Each end head of our linear axis is a hollow upright housing, open at top and bottom. Please design the lid; the same one should close all four openings, so 2,000 a year.

Take x from the housing's beam-side face and y from its middle. The housing is 200 long and 125 wide, and its outer end bows out by 11.5. The opening runs from x 20 to 180 and is 62 wide, with 2 mm corners. Two M5 threads, 11 deep, stand at x 100, y ±47. Inside, a belt pulley stays at least 23 mm below the rim. Outside, fixtures may sweep past 20 mm above the housing.

The lid keeps carton dust and fingers out, carries no load, and gets knocked when units are stacked. Fitters remove it to reach screws beneath.

At 2,000 a year a mould pays, and PA6 with 30% glass stands up to knocks. The lid follows the housing's outline and is symmetrical about its long axis, so one shape fits top and bottom.

It is 4 mm high, with a skin and rim of 2.5; the underside is hollowed by 1.5 and carries three cross ribs, 1.5 thick. The M5 countersinks are about 2.9 deep and would break through the skin, so a 14 mm boss of full height surrounds each.

A lip, 138 x 61 and 1.5 thick, drops 1.5 mm into the opening. With 0.5 mm of play at each side it centres the lid across the opening while the screws are started. The outer wall has 1 degree of draft, and the upper edge is rounded by 2 mm so that it doesn't catch.

CAD program (CadQuery, mm):

```python
"""Head cap. Ribbed lid with a lip that enters the housing; its rim is on z = 0."""

import cadquery as cq

HEAD_L = 200
MOULD_R = 0.7
CLEAR = {3: 3.4, 4: 4.5, 5: 5.5, 6: 6.6, 8: 9, 12: 13.5}
SUNK_HEAD = 11.2  # ISO 10642 M5
HEAD_W = 125
HEAD_BOW = 11.5
HEAD_R = 4
CAVITY_W = 62
CAVITY_R = 2
SHAFT_X = 100
CAP_T, CAP_WALL, CAP_EDGE, CAP_SCREW_Y = 4, 2.5, 2, 47
CAP_RIB, CAP_RIB_PITCH, CAP_BOSS, CAP_LIP, CAP_LIP_L = 1.5, 40, 14, 1.5, 138
COVER_PLAY = 1
SIDES = (-1, 1)


def head_outline(inset=0.0):
    half, shoulder = HEAD_W / 2 - inset, HEAD_L - HEAD_BOW - inset
    return (
        cq.Sketch()
        .segment((shoulder, half), (inset, half))
        .segment((inset, -half))
        .segment((shoulder, -half))
        .arc((HEAD_L - inset, 0), (shoulder, half))
        .assemble()
        .vertices("<X")
        .fillet(HEAD_R)
        .reset()
        .vertices(">X")
        .fillet(CAP_WALL)
        .reset()
    )


hollow = CAP_T - CAP_WALL
lip_l, lip_w = CAP_LIP_L, CAVITY_W - COVER_PLAY

cap = (
    cq.Workplane("XY")
    .placeSketch(head_outline())
    .extrude(CAP_T, taper=1)
    .faces(">Z")
    .edges()
    .fillet(CAP_EDGE)
)

pockets = (
    head_outline(CAP_WALL)
    .push([(SHAFT_X, side * CAP_SCREW_Y) for side in SIDES])
    .circle(CAP_BOSS / 2, mode="s")
    .reset()
    .push([(SHAFT_X + i * CAP_RIB_PITCH, 0) for i in (-1, 0, 1)])
    .rect(CAP_RIB, HEAD_W, mode="s")
    .reset()
)
cap = (
    cap.cut(cq.Workplane("XY").placeSketch(pockets).extrude(hollow))
    .edges()
    .filter(lambda e: abs(e.Center().z - hollow) < 1e-3)
    .fillet(MOULD_R)
)

lip_plane = cq.Workplane("XY", origin=(HEAD_L / 2, 0, hollow))
lip_bore = (
    lip_plane.rect(lip_l - 2 * CAP_RIB, lip_w - 2 * CAP_RIB)
    .extrude(-hollow - CAP_LIP)
    .edges("|Z")
    .fillet(CAVITY_R)
)
lip = (
    cq.Workplane("XY", origin=(HEAD_L / 2, 0, hollow))
    .rect(lip_l, lip_w)
    .extrude(-hollow - CAP_LIP)
    .edges("|Z")
    .fillet(CAVITY_R + CAP_RIB)
    .cut(lip_bore)
)

result = (
    cap.union(lip)
    .copyWorkplane(cq.Workplane("XY", origin=(SHAFT_X, 0, CAP_T)))
    .pushPoints([(0, side * CAP_SCREW_Y) for side in SIDES])
    .cskHole(CLEAR[5], SUNK_HEAD, 90)
)
```
